A drone that sprays crops at dusk has a white lamp at each arm tip, and this clear cover protects it and softens its light; 1,200 a year. It is glued over a round seat 57.6 mm across and 4 mm high, standing on a flange 62 mm across, and inside it must clear a 52 mm lamp board whose screw heads reach 8.1 mm above the flange. It meets spray, sun, wash water and the odd knock against a truck wall.

It has to be clear and tough and to shrug off knocks, so I mould it in polycarbonate. The plain grade yellows and turns brittle in the sun, and solvents in crop sprays can craze it, so I take a UV-stabilised grade with a hard coat outside, as on car headlamps. The coat goes on after moulding, and the inside stays bare for the glue. At 1,200 a year a simple two-part mould pays, and it spares polishing. The gate is at the rim, away from the light.

The lens is a cup 32 mm high with 2 mm walls. Its mouth is 58 mm inside, for 0.2 mm of glue all round, which the draft thins to 0.1 mm at the seat's top, and its outside matches the 62 mm flange. Walls and ribs have 1.5° of draft so that it leaves the mould.

The front edge has a 12 mm radius, and the inside follows it at 10 mm, so the wall stays even and a knock on the front meets no sharp corner. Two raised rings on the front, 0.8 mm high, spread the light.

Twelve ribs stand 0.6 mm proud round the side. The rim has no ears: nothing would fasten to them, and a knock could snap off one that reached 8 mm out, only 2 mm thick, and crack the wall.

The part in build123d (millimetres):

```python
"""Lamp lens, in UV-stabilised polycarbonate with a hard coat outside."""

import math
from build123d import *

LAMP_D = 62
LENS_H, LENS_WALL, LENS_EDGE, LENS_DRAFT = 32, 2, 12, 1.5
LENS_RIBS, LENS_RIB_W, LENS_RIB_H = 12, 3, 19
UP = (Align.CENTER, Align.CENTER, Align.MIN)


def tan(angle):
    return math.tan(math.radians(angle))


def turned(outline, mode=Mode.ADD):
    """Revolves (diameter, height) corners about z."""
    with BuildSketch(Plane.XZ, mode=Mode.PRIVATE) as half:
        Polygon(*[(d / 2, z) for d, z in outline], align=None)
    revolve(half.sketch, Axis.Z, mode=mode)


def lens_body(inset):
    with BuildPart(mode=Mode.PRIVATE) as body:
        Cone(LAMP_D / 2 - inset, LAMP_D / 2 - inset - (LENS_H - inset) * tan(LENS_DRAFT), LENS_H - inset, align=UP)
        fillet(body.edges().sort_by(Axis.Z)[-1], LENS_EDGE - inset)
    return body.part


with BuildPart() as lens:
    add(lens_body(0))
    with BuildSketch():
        with PolarLocations(LAMP_D / 2 + 0.6, LENS_RIBS):
            Rectangle(2 * LENS_WALL, LENS_RIB_W, align=(Align.MAX, Align.CENTER))
    extrude(amount=LENS_RIB_H, taper=LENS_DRAFT)
    add(lens_body(LENS_WALL), mode=Mode.SUBTRACT)
    for d in (16, 32):  # rings that spread the light
        turned([(d - 3, LENS_H), (d + 3, LENS_H), (d + 1, LENS_H + 0.8), (d - 1, LENS_H + 0.8)])

result = lens.part
```
